We need a blank name plate for the front door of a battery cabinet; the brand is added later. It sits at the door's top left.

The door is a black steel sheet, crowned to a radius of 1,830 mm about a vertical axis. With x from the door's middle and z from the floor, the sheet's left edge is at x -234 and its upper edge at z 1,988. The sheet is plain above z 1,969. Below that it has hexagonal holes, 10 mm across flats at 12 mm pitch, so there is less surface to hold on to.

The plate carries no load but its own weight. People brush past it, so no end may stand off the door. Indoors, 0 to 40 °C. Quantity: 1,000 a year.

A name plate on a crowned door has to follow the crown. Over 86 mm of width the door falls back 43² / (2 × 1,830) = 0.5 mm at each end; a flat plate would stand off by that much and could be caught and peeled. So the plate is rolled until its back has the door's 1,830 mm radius.

It measures 86 × 30 mm. Centred at z 1,970, it has 16 mm of its height on the plain margin, where the glue gets a full surface; the rest covers the first holes.

The material is 1 mm aluminium 5052, which weighs 7 g at this size and doesn't rust if the paint is chipped. It is laser-cut, as 1,000 a year don't pay for a blanking die, then rolled, tumbled to take off the burr, and painted.

The model, in build123d:

```python
"""Badge. A blank name plate, rolled to the door's crown; its back touches y = 0, and its front faces -y.
The origin is the middle of its back, which lies on the door at x -184, z 1,970."""

import math
from build123d import *

CROWN_R = 1830
BADGE_W = 86
BADGE_H = 30
BADGE_T = 1


def crown(x, behind=0):
    """The point of the door's crown at x, so far behind its face."""
    angle = math.asin(x / CROWN_R)
    return (CROWN_R - behind) * math.sin(angle), CROWN_R - (CROWN_R - behind) * math.cos(angle)


with BuildPart() as badge:
    with BuildSketch():
        with BuildLine():
            for behind in (0, -BADGE_T):
                ThreePointArc(*(crown(x, behind) for x in (-BADGE_W / 2, 0, BADGE_W / 2)))
            for x in (-BADGE_W / 2, BADGE_W / 2):
                Line(crown(x), crown(x, -BADGE_T))
        make_face()
    extrude(amount=BADGE_H / 2, both=True)

result = badge.part
```
